Design the first reduction gear of a micro servo, the fastest after the motor. It spins on a fixed 0.6 mm steel pin. Z 0 is the 1.6 mm thrust pad it rests on; the floor around lies 0.15 mm lower.

On one side, at 3.975 mm, a brass pinion drives it: nine teeth, module 0.15, 20°, shifted out by 0.3 modules, tip diameter 1.76 mm, from Z -0.15 to 0.95. Opposite, at 4.2 mm, it drives an acetal wheel: 44 teeth, module 0.15, tip diameter 6.78 mm, from Z 0.8 to 1.7. The reductions are 4.9 and 3.7. Another gear on the pin rests on top at Z 1.9.

The side walls stand 3.6 mm from the axis. Torque reaches 1.25 mN m in a stall, speed 10,000 rpm. Greased, dry to damp air; 200,000 a year.

Two meshes at different heights make this a wheel with a pinion on top, moulded in one piece so that nothing can slip between them. The reductions fix 44 teeth below and 12 above.

The wheel is 6.84 mm across and clears the walls by 0.18 mm. Its face is 0.6 mm, which ends 0.2 mm below the driven wheel. The pinion is shifted out by half a module for thicker roots, and fills the height to Z 1.9. Its teeth carry 1.25 / 0.9 = 1.4 N at stall.

That is light enough for PA6, which runs well against both the brass pinion and the acetal wheel. The wheel's teeth are thinned by 0.025 mm for backlash. The bore is 0.63 mm, free on the pin, and chamfered below. The gate sits in a pocket 0.25 mm deep in the underside, so its scar can't drag on the floor.

The model, in build123d:

```python
"""Gear 1."""

import math
from typing import NamedTuple
from build123d import *

UPPER_SEAM = 10.3
LIP_H = 0.5
DECK = UPPER_SEAM - LIP_H  # the gear deck lies sunk in the middle case
PRESSURE_ANGLE = 20
FINE_FILLETS = (0.4, 0.5)
BACKLASH, ROOT_PLAY = 0.025, 0.05  # the backlash comes off the wheels, so that the pinions keep their tips


def involute(angle):
    return math.tan(angle) - angle


class Teeth(NamedTuple):
    count: int
    module: float
    shift: float
    thinning: float
    tip_r: float
    root_r: float
    fillet: float

    @property
    def base_r(self):
        return self.count * self.module / 2 * math.cos(math.radians(PRESSURE_ANGLE))

    def half_angle(self, r):
        """Half the angle that a tooth takes at radius r."""
        pressure = math.radians(PRESSURE_ANGLE)
        thickness = self.module * (math.pi / 2 + 2 * self.shift * math.tan(pressure)) - self.thinning
        return math.degrees(thickness / (self.count * self.module) + involute(pressure) - involute(math.acos(min(self.base_r / r, 1))))

    def fillet_ends(self):
        """Where the root fillet touches the flank and the root circle, each as a radius and an angle from the tooth's middle."""
        radius = self.fillet * self.module
        foot_r = min(self.base_r, math.sqrt((self.root_r + radius) ** 2 - radius ** 2))
        to_centre = math.sqrt((self.root_r + radius) ** 2 - foot_r ** 2)
        flank_r = math.hypot(foot_r, to_centre - radius)
        span = math.degrees(math.atan2(to_centre, foot_r) - math.atan2(to_centre - radius, foot_r))
        return (flank_r, self.half_angle(flank_r)), (self.root_r, self.half_angle(flank_r) + span)


def stage(pinion, wheel, module, centres, shift, addenda, fillets):
    """A pinion and its wheel, which is shifted to mesh at these centres. The pinion's shift and both addenda are in modules."""
    pressure, both = math.radians(PRESSURE_ANGLE), pinion + wheel
    running = math.acos(both * module / 2 * math.cos(pressure) / centres)
    wheel_shift = (involute(running) - involute(pressure)) * both / (2 * math.tan(pressure)) - shift
    pinion_tip, wheel_tip = (pinion / 2 + shift + addenda[0]) * module, (wheel / 2 + wheel_shift + addenda[1]) * module
    return (Teeth(pinion, module, shift, 0, pinion_tip, centres - wheel_tip - ROOT_PLAY, fillets[0]),
            Teeth(wheel, module, wheel_shift, BACKLASH, wheel_tip, centres - pinion_tip - ROOT_PLAY, fillets[1]))


GEAR_CENTRES = 4.2
MOTOR_CENTRES = 3.975
MOTOR_PINION, WHEEL_1 = stage(9, 44, 0.15, MOTOR_CENTRES, 0.3, (1.05, 1.1), FINE_FILLETS)  # module to JIS B 1701
PINION_1, WHEEL_2 = stage(12, 44, 0.15, GEAR_CENTRES, 0.5, (1.05, 1.1), FINE_FILLETS)
FACE_1 = 0.6
FACE_2 = 0.9
WHEEL_GAP = 0.2
RUN_PLAY = 0.03
GATE_R, GATE_POCKET_D, GATE_POCKET_DEPTH = 2.05, 1.0, 0.25  # each wheel's gate scar lies sunk
THRUST_PAD_H = 0.15
BORE_CHAMFER = 0.1
GEAR_1_Z = DECK + THRUST_PAD_H
GEAR_2_Z = GEAR_1_Z + FACE_1 + WHEEL_GAP
GEAR_3_Z = GEAR_2_Z + FACE_2 + WHEEL_GAP
PIN_D = 0.6


def level(z):
    return Plane.XY.offset(z)


def polar(r, angle):
    return r * math.cos(math.radians(angle)), r * math.sin(math.radians(angle))


def gear_plan(z, teeth, first):
    """Spur teeth with one tooth at the angle first."""
    step, half = 360 / teeth.count, teeth.half_angle
    (fillet_r, fillet_angle), (root_r, root_angle) = teeth.fillet_ends()
    foot_r = max(teeth.base_r, fillet_r)
    flank = [foot_r + (teeth.tip_r - foot_r) * part for part in (0, 0.1, 0.3, 0.62, 1)]
    root = ((root_r, root_angle), (root_r, step / 2), (root_r, step - root_angle))
    edges = []
    for k in range(teeth.count):
        at = first + k * step
        for side in (-1, 1):
            for radii in (flank[:3], flank[2:]) if teeth.count < 17 else (flank[:1] + [sum(flank[2:4]) / 2] + flank[4:],):
                edges.append(Edge.make_three_point_arc(*(polar(r, at + side * half(r)) for r in radii)))
            if foot_r > fillet_r:
                edges.append(Edge.make_line(*(polar(r, at + side * half(foot_r)) for r in (fillet_r, foot_r))))
            along_root = polar(1, at + side * (root_angle - 90))
            edges.append(Edge.make_tangent_arc(polar(root_r, at + side * root_angle), along_root, polar(fillet_r, at + side * fillet_angle)))
        edges.append(Edge.make_three_point_arc(*(polar(teeth.tip_r, at + side * half(teeth.tip_r)) for side in (-1, 0, 1))))
        edges.append(Edge.make_three_point_arc(*(polar(r, at + angle) for r, angle in root)))
    with BuildSketch(level(z)) as sketch:
        make_face(edges)
    return sketch.sketch


def gap_toward(angle, teeth):
    return angle + 180 / teeth.count


def edges_at(part, z):
    return part.edges().filter_by(Plane.XY).filter_by_position(Axis.Z, z - 0.01, z + 0.01)


wheel = WHEEL_1
face = FACE_1
pinion = PINION_1
height = GEAR_3_Z - GEAR_1_Z
shaft_d = PIN_D
driven_from = 180
drives = 0

with BuildPart() as gear:
    extrude(gear_plan(0, wheel, gap_toward(driven_from, wheel)), face)
    extrude(gear_plan(face, pinion, drives), height - face)
    Hole((shaft_d + RUN_PLAY) / 2)
    chamfer(edges_at(gear, 0).filter_by(lambda edge: edge.is_closed), BORE_CHAMFER)
    with Locations((0, GATE_R)):
        Hole(GATE_POCKET_D / 2, GATE_POCKET_DEPTH)

result = gear.part
```
